We need the top and upper front of an instrument head, removable for service. Measure x from the middle, y back from the head's front and z up from its underside.

It closes on two 10 mm end plates, middles at x ±171, whose edges lie at y 2 and z 248 and whose upper front corner has a 16 mm radius. They have M3 threads in front at z 140 and on top at y 70 and 125. Side covers stand at x ±176. The back wall's rear face is at y 142, and its top edge at z 248.

An arm crosses the front with its top at z 130, and the lower cover's ears end at z 131. A tower's rear sheet passes 3 mm in front of the face. A 16 mm panel lamp sits at x 147, z 212. Expect splashes and hands.

Top and front are one sheet, so no joint faces the splashes. The 2 mm 5052-H32 just fills the step from the end plates' edges to the head's outside.

The corner is bent to 16 mm inside and lies on the plates' radius all the way round; a sharp bend would stand off it. Sheet rolls can't turn so tight: the usual top roll is 50 mm thick or more, and leaves at least 25 mm inside. So the corner needs a press brake with a radius punch of about 15 mm, from which the sheet springs back some 7% to 16.

The front ends at z 134, 4 mm above the arm and 3 above the lower cover's ears. The top runs back to y 142 and covers the back wall's upper edge. At 352 wide, the sheet ends flush with the end plates' outer faces.

Six M3 button screws hold it, one in front and two on top at each side. Their heads stand 1.65 mm proud, inside the tower's 3 mm. The lamp gets a 16.2 hole. All cutting is done flat on the laser, then the sheet is bent and powder coated.

The model, in FreeCAD:

```python
"""Upper cover."""

import math

import FreeCAD as App
import Part
from FreeCAD import Vector

FRONT = Vector(0, -1, 0)
UP = Vector(0, 0, 1)
BOTH = (-1, 1)
CLEAR = {2.5: 2.9, 3: 3.4, 4: 4.5, 5: 5.5, 6: 6.6}
HEAD_W, HEAD_H, SKIN = 352, 250, 2
HEAD_D = 142
BROW_R = 18
SLOT_Z = (104, 134)
FRONT_SCREW_Z = (123, 140)
LAMP_AT = (147, 212)
END_T = 10
END_X = HEAD_W / 2 - END_T
TOP_SCREW_Y = (70, 125)


def seats(way, *points):
    """Places on a face that looks that way."""
    return [(Vector(*p), way) for p in points]


def drilled(shape, places, d, depth):
    return shape.cut([Part.makeCylinder(d / 2, depth, p, way * -1) for p, way in places])


def folded(x):
    """The section of a bent sheet."""
    y, z = BROW_R, HEAD_H - BROW_R  # centre of the bend

    def bend(r):
        c = r * math.sqrt(0.5)
        return Part.Arc(Vector(x, y, z + r), Vector(x, y - c, z + c), Vector(x, y - r, z)).toShape()

    top = HEAD_H - SKIN
    return Part.Face(Part.Wire([
        Part.makeLine(Vector(x, HEAD_D, HEAD_H), Vector(x, y, HEAD_H)),
        bend(BROW_R),
        Part.makeLine(Vector(x, 0, z), Vector(x, 0, SLOT_Z[1])),
        Part.makeLine(Vector(x, 0, SLOT_Z[1]), Vector(x, SKIN, SLOT_Z[1])),
        Part.makeLine(Vector(x, SKIN, SLOT_Z[1]), Vector(x, SKIN, z)),
        bend(BROW_R - SKIN),
        Part.makeLine(Vector(x, y, top), Vector(x, HEAD_D, top)),
        Part.makeLine(Vector(x, HEAD_D, top), Vector(x, HEAD_D, HEAD_H)),
    ]))


def upper_cover_screws(x):
    return seats(FRONT, (x, 0, FRONT_SCREW_Z[1])) + seats(UP, *[(x, y, HEAD_H) for y in TOP_SCREW_Y])


EDGE_X = [s * (END_X + END_T / 2) for s in BOTH]
UPPER_SCREWS = [p for x in EDGE_X for p in upper_cover_screws(x)]

cover = folded(-HEAD_W / 2).extrude(Vector(HEAD_W, 0, 0))
cover = drilled(cover, UPPER_SCREWS, CLEAR[3], SKIN)
cover = drilled(cover, seats(FRONT, (LAMP_AT[0], 0, LAMP_AT[1])), 16.2, SKIN)

result = cover
Part.show(result)
```
